- A toy dinosaur's head is two skull halves. This part shows as the plates along the top and as both eyes, and joins the halves.
- Datum: the head's mid-plane, with y to the rear and z up from the head's origin.
- Each half has two bosses that end 1.2 mm from the mid-plane, at (-20, 7.5) and (2.5, 12.5). Their press holes have crush ribs on a 3.0 mm circle and are at least 6 mm deep.
- The top of the skull is open 3.6 mm to each side, from y = -13.2 to its rear edge, and nothing limits the part behind that.
- Each side has an eye window, 0.2 to 0.5 mm outside the outline (-11.3, 9.4), (-3.3, 12), (-3.3, 8), (-6, 7.4). The skull's surface there is 11.5 mm (at the front corner) to 14 mm from the mid-plane.
- Knocks from a light toy fist.
- Its colour differs from the skull's, without paint.
- 50,000 a year.

Eyes and plates share a colour that the skull doesn't have. Separate pieces would mean two loose eyes to lose, so one moulding in coloured ABS carries everything and needs no paint.

A web 2.4 mm thick fills the gap between the skull's bosses. From each face two 3.08 mm pegs, 4 mm long, press into the bosses, so the part also holds the halves together.

The eyes are one bar through the web, ending 11 mm to each side. That leaves them 0.5 mm (at the front corner) to 3 mm below the skull's surface, where a fist doesn't catch them. The main plates are 7 mm wide, with 0.1 mm of room on each side in the skull's opening, and have bevelled edges; the rear plate is 5.8 mm wide.

Everything steps outward from the mid-plane: web, plates, pegs and eyes. The mould parts there and draws sideways, with no undercut.

The part in CadQuery (millimetres):

```python
"""Crest. The plates on top of the head; its web carries the two eyes and the pegs for the halves of the skull."""

import math
import cadquery as cq

DRAFT, SLIGHT = 1, 0.7                    # draft of walls, and of pins, bores and bosses
GRIP = 0.08                               # a pressed peg is so much larger than the circle of the ribs in its hole
LEAD = 0.4
LAND = 2.9
HOLE = 3
PEG = HOLE + GRIP
CREST_PEGS, CREST_HALF, CREST_WEB = [(-20, 7.5), (2.5, 12.5)], 3.5, 1.2
EYE = [(-11.3, 9.4), (-3.3, 12), (-3.3, 8), (-6, 7.4)]


def inset(points, d):
    """The corners of a clockwise outline with its sides moved inward by d."""
    corners = []
    for a, b, c in zip(points[-1:] + points[:-1], points, points[1:] + points[:1]):
        m = cq.Vector(b[1] - a[1], a[0] - b[0]).normalized()
        n = cq.Vector(c[1] - b[1], b[0] - c[0]).normalized()
        corners.append((cq.Vector(*b) + (m + n) * (d / (1 + m.dot(n)))).toTuple()[:2])
    return corners


def twin(sketch, half, draft=DRAFT, bevel=0):
    """An extrusion to both sides of a parting plane, narrowing by its draft, with a bevel round its ends."""
    wall = half - bevel
    lean = wall * math.tan(math.radians(draft))
    rows = [(wall, lean)] + ([(half, lean + bevel)] if bevel else [])
    rows = [(-x, d) for x, d in reversed(rows)] + [(0, 0)] + rows
    rings = [[(x, y, z) for y, z in inset(sketch, d)] for x, d in rows]
    loops = [rings[0], rings[-1]]
    for low, high in zip(rings, rings[1:]):
        loops += [[low[i - 1], low[i], high[i], high[i - 1]] for i in range(len(low))]
    faces = [cq.Face.makeFromWires(cq.Wire.makePolygon(loop, close=True)) for loop in loops]
    return cq.Workplane(obj=cq.Solid.makeSolid(cq.Shell.makeShell(faces)))


def flare(long):
    """What a pin or a bore gains in diameter over its length."""
    return 2 * abs(long) * math.tan(math.radians(SLIGHT))


def peg(root, tip, d=PEG, land=LAND):
    """Parallel where it grips, then a tapering nose."""
    nose = tip - root - LEAD - land
    rows = [(root, d), (root + land, d), (tip - LEAD, d - 3 * flare(nose)), (tip, d - 2 * LEAD - flare(nose))]
    profile = [(root, 0), *((s, d / 2) for s, d in rows), (tip, 0)]
    return cq.Workplane("XY").polyline(profile).close().revolve(360, (0, 0, 0), (1, 0, 0))


upper = twin([(-13, 13), (-13, 16.2), (-10, 19.8), (-5.5, 22.2), (-3, 20.6), (1.5, 25), (3.2, 25), (9.5, 20.2), (9.5, 17.2), (3, 20.4), (-3, 17), (-6, 18)], CREST_HALF, bevel=0.7)
front = twin([(9, 17.4), (11.5, 20.2), (15.6, 19.4), (17, 16.4), (13, 15.4)], CREST_HALF - 0.6, bevel=0.7)
web = (
    cq.Workplane("YZ")
    .polyline([(-23, 5), (-3, 5.5), (6, 10), (8.8, 15.4), (10.5, 18.5), (3, 22), (-5, 19), (-12.5, 14), (-13.6, 11.6), (-23, 10)])
    .close()
    .extrude(CREST_WEB, both=True)
)
eyes = twin(EYE, 11, draft=SLIGHT)

result = web.union(upper).union(front).union(eyes)
for y, z in CREST_PEGS:
    pin = peg(CREST_WEB, CREST_WEB + 4).translate((0, y, z))
    result = result.union(pin).union(pin.mirror("YZ"))
```
